Along the side of a small linear stage, something must carry two limit switches and hide their thin leads. The shop needs ten a year.

Datum: middle of the stage's length, at its underside.
- The stage's side is flat, 230 mm long and 24 mm high, with M3 threads 13 mm deep at x ±80, 16.5 mm up.
- The switches stand at x -43 and 73, with their slots 12.7 mm out from the side and their feet 22.85 mm up. Each takes two M2 screws, at 6.5 mm along and 3.7 mm across from its middle, on opposite corners.
- Three 1 mm leads leave each switch downward and run to the end of the stage.
- Another stage passes overhead, 36 mm up; the switches are 7.5 mm high.
- The only loads are the leads and an occasional knock.

A stock rectangular tube does both jobs: its top is the switches' seat and its inside is the lead channel. I use 25.4 x 12.7 mm tube in 6063 aluminium with a 3.175 mm wall, sawn to 230 mm and drilled in a jig. No milling is needed.

Half the tube's width is 12.7 mm, which puts the switches on its centre line. With its middle 16.5 mm up, its top comes at 22.85 mm, and the switches end at 30.35 mm, clear of the stage overhead.

The wall gives M2 almost eight turns of thread. A 4.8 mm hole under each switch takes a rubber bush for the leads, which then run in a space of 19 x 6.3 mm. Two M3 screws pass right across the tube, with countersunk heads flush on the outside. At 35 mm long they reach 9.6 mm into the stage.

The part in FreeCAD (millimetres):

```python
"""Cable duct, drawn from the middle of the tube: 16.5 mm above the stage's underside
and 12.7 mm out from its side, which lies toward +Y."""

import FreeCAD as App
import Part
from FreeCAD import Vector

DOWN = Vector(0, 0, -1)
FAR = Vector(0, 1, 0)


def pm(half, middle=0):
    return (middle - half, middle + half)


def grid(*axes):
    xs, ys, zs = (a if isinstance(a, tuple) else (a,) for a in axes)
    return [Vector(x, y, z) for x in xs for y in ys for z in zs]


CLEARANCE = {2: 2.4, 2.5: 2.9, 3: 3.4, 4: 4.5, 5: 5.5, 6: 6.6, 8: 9}
SUNK_HEAD = 2.24  # ISO 10642, times the thread
TRAVEL, OVERRUN = 100, 2  # the limit switches trip halfway through the overrun
DUCT_W = 25.4
DUCT_H = 12.7
DUCT_WALL = 3.175
DUCT_HOLES = pm(80)
FLAG_X = 15
VANE_L = 14
SWITCH_HOLES = ((-6.5, -3.7), (6.5, 3.7))
SWITCH_REACH = (TRAVEL + OVERRUN + VANE_L) / 2
DUCT_SWITCH_X = pm(SWITCH_REACH, FLAG_X)
LEAD_BUSH_D = 4.8
STAGE_L = 230


def block(xs, ys, zs):
    """A box between limits."""
    return Part.makeBox(xs[1] - xs[0], ys[1] - ys[0], zs[1] - zs[0], Vector(xs[0], ys[0], zs[0]))


def drilled(d, depth, points, way=DOWN):
    return [Part.makeCylinder(d / 2, depth, p, way) for p in points]


def sink(mouth, d, points, way):
    return [Part.makeCone(mouth / 2, d / 2, (mouth - d) / 2, p, way) for p in points]


def bolt_holes(m, depth, points, way=DOWN, sunk=False):
    holes = drilled(CLEARANCE[m], depth, points, way)
    if sunk:
        holes += sink(SUNK_HEAD * m, CLEARANCE[m], points, way)
    return holes


def switch_holes(xs, y, z):
    return [Vector(x + dx, y + dy, z) for x in xs for dx, dy in SWITCH_HOLES]


duct = block(pm(STAGE_L / 2), pm(DUCT_W / 2), pm(DUCT_H / 2))
duct = duct.cut(block(pm(STAGE_L / 2), pm(DUCT_W / 2 - DUCT_WALL), pm(DUCT_H / 2 - DUCT_WALL)))

holes = bolt_holes(3, DUCT_W, grid(DUCT_HOLES, -DUCT_W / 2, 0), FAR, sunk=True)
holes += drilled(2, DUCT_WALL, switch_holes(DUCT_SWITCH_X, 0, DUCT_H / 2))
holes += drilled(LEAD_BUSH_D, DUCT_WALL, grid(DUCT_SWITCH_X, 0, DUCT_H / 2))  # for the switches' leads
for hole in holes:
    duct = duct.cut(hole)

result = duct.removeSplitter()
Part.show(result)
```
